We need a stand for a chain idler inside a rover's hull. Take the wall's face as zero, and the middle of the idler's travel as the height datum.

The idler turns on a pillar square to the wall. The pillar's 44 mm foot must sit 80.9 mm off the wall and be clamped anywhere over 44 mm of height. An M16 bolt at 220 N m, with a 40 mm washer, holds it from behind. A socket reaches that bolt through a window in the wall, 44 mm wide and 88 mm high, centred on the datum.

The chain pushes the idler upward, 20 mm beyond the foot's face, with 5.4 kN at peak torque and 8.8 kN when worn. The wall is weldable steel, painted after assembly. The bay is greasy but dry. Make 80 a year.

The foot has to stand far off the wall, yet the bolt must be reached from behind. A channel does both: its legs stand on the wall either side of the window, and its web carries the pillar.

It is 5 mm S355, laser cut, folded twice and welded on. Outside it is 78 mm wide. With 8 mm inside radii the web stays flat for 52 mm, enough for the 44 mm foot and the 40 mm washer. A slot 17.5 mm wide, with 44 mm between its end centres, gives the travel.

The legs are 142 mm long, in the direction of the load. At the wall, 8.8 kN x 101 mm = 889 N m acts on 2 x 5 x 142² / 6 = 33,600 mm³, which is 26 MPa.

The bolt clamps with about 220 / (0.2 x 0.016) = 69 kN. At a friction of 0.15 that holds 10 kN, so the clamping faces stay free of paint. They must also be wiped free of grease each time before the bolt is tightened: at a greasy 0.1 it holds only 6.9 kN, less than the 8.8 kN of a worn chain.

The part in FreeCAD (millimetres):

```python
"""Front channel. The origin lies on the web's outer face, at the middle of the idler's travel; y points up, and z toward the wall, whose face is at z = 80.9."""

import FreeCAD as App
import Part
from FreeCAD import Vector

PLATE = 5
PASS = {3: 3.4, 4: 4.5, 5: 5.5, 6: 6.6, 8: 9, 12: 13.5, 16: 17.5}  # clearance holes
INNER_Y = 111
BAY_Y = INNER_Y + PLATE
TOOTH_W = 11.8
DRIVE_Y, CHAIN_LANE = 139, 36  # the chains are riveted endless, and pass each other's pins by 5.8
FRONT_Y = DRIVE_Y + 2 * CHAIN_LANE
IDLER_SLOT = (214, 258)
PILLAR_BOLT = 16
IDLER_STAND = 20
CHANNEL_W = 78
CHANNEL_R = 8
CHANNEL_Z = (150, 292)
SLOT_Z, SLOT_L = sum(IDLER_SLOT) / 2, IDLER_SLOT[1] - IDLER_SLOT[0]


def channel_face(chain_y):
    return chain_y + TOOTH_W / 2 - IDLER_STAND


def rounded_block(width, bottom, top, radius):
    """A block as long as the channel, with its two long bottom edges rounded."""
    block = Part.makeBox(width, head - foot, top - bottom, Vector(-width / 2, foot - SLOT_Z, bottom))
    middle = (foot + head) / 2 - SLOT_Z
    edges = [e for e in block.Edges
             if abs(e.CenterOfMass.z - bottom) < 1e-6 and abs(e.CenterOfMass.y - middle) < 1e-6]
    return block.makeFillet(radius, edges)


chain_y = FRONT_Y

foot, head = CHANNEL_Z
depth = channel_face(chain_y) - BAY_Y
channel = rounded_block(CHANNEL_W, 0, depth, CHANNEL_R + PLATE)
channel = channel.cut(rounded_block(CHANNEL_W - 2 * PLATE, PLATE, depth + PLATE, CHANNEL_R))

r, y = PASS[PILLAR_BOLT] / 2, SLOT_L / 2
slot = Part.Wire([
    Part.LineSegment(Vector(r, -y, 0), Vector(r, y, 0)).toShape(),
    Part.Arc(Vector(r, y, 0), Vector(0, y + r, 0), Vector(-r, y, 0)).toShape(),
    Part.LineSegment(Vector(-r, y, 0), Vector(-r, -y, 0)).toShape(),
    Part.Arc(Vector(-r, -y, 0), Vector(0, -y - r, 0), Vector(r, -y, 0)).toShape(),
])
channel = channel.cut(Part.Face(slot).extrude(Vector(0, 0, PLATE)))

result = channel.removeSplitter()
Part.show(result)
```
